Design the cover that closes both the front and the rear of a robot's base; 200 a year, indoors, exposed to knocks.

Datum: middle of its front face, at the floor plate's top (z = 0).
- Base 600 wide, corners R50. Side covers begin 230 back; the lid lies at z = 231.
- M4 threads: both sides, 215 back, z = 37 and 194; in the floor at x = ±110, 14 back.
- Castor wells: 132 across, at x = ±205, 74 back.
- A panel 272 × 183, on M3 screws at x = ±127, z = 33 and 198, covers the battery's way out. Battery: 170 × 160, underside at z = 35.
- Both corners: a 9 high light at z = 95, reaching 72 along each face.
- Corner at −x: stop-button recess, 56 high, z = 181, reaching 68.
- Corner at +x: sensor opening above z = 180, reaching 86; its cover's M3 screws 96 along each face, z = 181 and 222.

One sheet wraps the whole end and both corners, so the only seams are at the sides. It is 1.5 mm DC01, laser-cut flat with all its windows, then bent to an inner radius of 48.5 mm at the corners and powder-coated.

At the bottom a flange turns 24 mm inward and takes the two floor screws. It is 268 mm wide, which ends it 5 mm short of the castor wells.

The panel's opening is 238 × 165 mm. The battery passes with 2 mm below and 3 mm above, and the panel still overlaps 17 mm at each side and 9 mm above and below.

An M3 thread in this sheet would have only three turns. The eight screws of panel and sensor cover therefore go into self-clinching nuts, in 4.2 mm holes. The M4 screws only pass through, in 4.5 mm holes.

The sensor opening runs out through the top edge, so the sensor can leave over the corner without the skirt coming off.

The model, in FreeCAD:

```python
"""End skirt, drawn at the front of the base. The origin is on the ground under the base's middle, z up; the brief's datum lies at (0, -400, 33)."""

import FreeCAD as App
import Part
from FreeCAD import Vector

BOTH = (-1, 1)
CLEAR = {2: 2.4, 2.5: 2.9, 3: 3.4, 4: 4.5, 5: 5.5, 6: 6.6, 8: 9, 10: 11}
BASE_W, BASE_L, BASE_R, SKIRT_T = 600, 800, 50, 1.5
FLOOR_Z, FLOOR_T, BASE_TOP, TOP_T = 29, 4, 266, 2
FLOOR_TOP, SKIRT_TOP = FLOOR_Z + FLOOR_T, BASE_TOP - TOP_T
SKIRT_SEAM, SKIRT_SCREW_Z, SKIRT_FOOT_SCREWS = 170, (70, 227), ((-110, -386), (110, -386))
SKIRT_FOOT = 134  # its flange ends short of the castors' wells
STOP_Z, STOP_WINDOW, STOP_SIDE = 214, 56, 68  # the stop button's pocket wraps the corner to STOP_SIDE from each face
LIGHT_Z, LIGHT_H, LIGHT_SIDE = 128, 9, 72
HATCH_Z = (207, BASE_TOP)
HATCH_WINDOW = 86
HATCH_SCREW = 96
PANEL_W = 272
PANEL_Z = (57, 240)
PANEL_INSET = 9
SKIRT_NOTCH = (30, 4)
CLINCH = {3: (4.2, 6.3, 1.5), 4: (5.4, 7.9, 2)}  # self-clinching nuts: hole, body, height
X, Y, Z = Vector(1, 0, 0), Vector(0, 1, 0), Vector(0, 0, 1)


def corners(a, b, x=0, y=0):
    return [(x + i * a / 2, y + j * b / 2) for i in (-1, 1) for j in (-1, 1)]


def brick(x0, x1, y0, y1, z0, z1):
    return Part.makeBox(abs(x1 - x0), abs(y1 - y0), abs(z1 - z0), Vector(min(x0, x1), min(y0, y1), min(z0, z1)))


def rounded(shape, r, y, z=None):
    """The shape with the edges rounded whose middles lie at y and, if given, z."""
    edges = []
    for e in shape.Edges:
        c = e.CenterOfMass
        if abs(c.y - y) < 1e-4 and (z is None or abs(c.z - z) < 1e-4):
            edges.append(e)
    return shape.makeFillet(r, edges)


def hole(point, axis, d):
    """A drill through the sheet at a point on its face."""
    return Part.makeCylinder(d / 2, 6, point - axis * 3, axis)


SKIRT_X, SKIRT_Y = BASE_W / 2, BASE_L / 2


def corner_block(i, side, low, high):
    """A block over the front right (i = 1) or left (i = -1) corner, to side from each face."""
    return brick(i * (SKIRT_X - side), i * (SKIRT_X + 1), -SKIRT_Y - 1, side - SKIRT_Y, low, high)


PANEL_H, PANEL_MIDDLE = PANEL_Z[1] - PANEL_Z[0], sum(PANEL_Z) / 2
PANEL_SCREWS = corners(PANEL_W - 2 * PANEL_INSET, PANEL_H - 2 * PANEL_INSET, 0, PANEL_MIDDLE)


def hatch_screws():
    levels = (HATCH_Z[0] + 7, HATCH_Z[1] - 11)
    return [
        *((Vector(SKIRT_X - HATCH_SCREW, -SKIRT_Y, z), Y) for z in levels),
        *((Vector(SKIRT_X, HATCH_SCREW - SKIRT_Y, z), X) for z in levels),
    ]


low, foot = FLOOR_TOP + 2 * SKIRT_T, SKIRT_FOOT
middle = (FLOOR_TOP + SKIRT_TOP) / 2

# The wall, bent around both front corners
outer = brick(-SKIRT_X, SKIRT_X, -SKIRT_Y, -SKIRT_SEAM - 0.3, FLOOR_TOP, SKIRT_TOP)
inner = brick(-SKIRT_X + SKIRT_T, SKIRT_X - SKIRT_T, -SKIRT_Y + SKIRT_T, -SKIRT_SEAM + 1, FLOOR_TOP - 1, SKIRT_TOP + 1)
part = rounded(outer, BASE_R, -SKIRT_Y, middle).cut(rounded(inner, BASE_R - SKIRT_T, -SKIRT_Y + SKIRT_T, middle))
part = part.cut(brick(-foot - 2, foot + 2, -SKIRT_Y - 1, 5 - SKIRT_Y, FLOOR_TOP - 1, low + 1.5))

# The foot flange
outer = brick(-foot, foot, -SKIRT_Y, 24 - SKIRT_Y, FLOOR_TOP, low + 3)
inner = brick(-foot - 1, foot + 1, -SKIRT_Y + SKIRT_T, 25 - SKIRT_Y, FLOOR_TOP + SKIRT_T, low + 4)
flange = rounded(outer, 2 * SKIRT_T, -SKIRT_Y, FLOOR_TOP).cut(
    rounded(inner, SKIRT_T, -SKIRT_Y + SKIRT_T, FLOOR_TOP + SKIRT_T)
)
part = part.fuse(flange).removeSplitter()

# Lights, stop button, hatch, notch and panel window
cuts = [corner_block(i, LIGHT_SIDE, LIGHT_Z - LIGHT_H / 2, LIGHT_Z + LIGHT_H / 2) for i in BOTH]
cuts.append(corner_block(-1, STOP_SIDE, STOP_Z - STOP_WINDOW / 2, STOP_Z + STOP_WINDOW / 2))
cuts.append(corner_block(1, HATCH_WINDOW, HATCH_Z[0] + 6, BASE_TOP))
cuts.append(brick(-SKIRT_NOTCH[0] / 2, SKIRT_NOTCH[0] / 2, -SKIRT_Y - 1, 5 - SKIRT_Y, FLOOR_TOP - 1, FLOOR_TOP + SKIRT_NOTCH[1]))
w, h = PANEL_W - 34, PANEL_H - 18
window = brick(-w / 2, w / 2, -SKIRT_Y - 3, -SKIRT_Y + 3, PANEL_MIDDLE - h / 2, PANEL_MIDDLE + h / 2)
cuts.append(rounded(window, 8, -SKIRT_Y))

# Screw holes
for point, axis in [*((Vector(x, -SKIRT_Y, z), Y) for x, z in PANEL_SCREWS), *hatch_screws()]:
    cuts.append(hole(point, axis, CLINCH[3][0]))
for i in BOTH:
    for z in SKIRT_SCREW_Z:
        cuts.append(hole(Vector(i * SKIRT_X, -SKIRT_SEAM - 15, z), X, CLEAR[4]))
for x, y in SKIRT_FOOT_SCREWS:
    cuts.append(hole(Vector(x, y, FLOOR_TOP), Z, CLEAR[4]))

for tool in cuts:
    part = part.cut(tool)

result = part.removeSplitter()
Part.show(result)
```
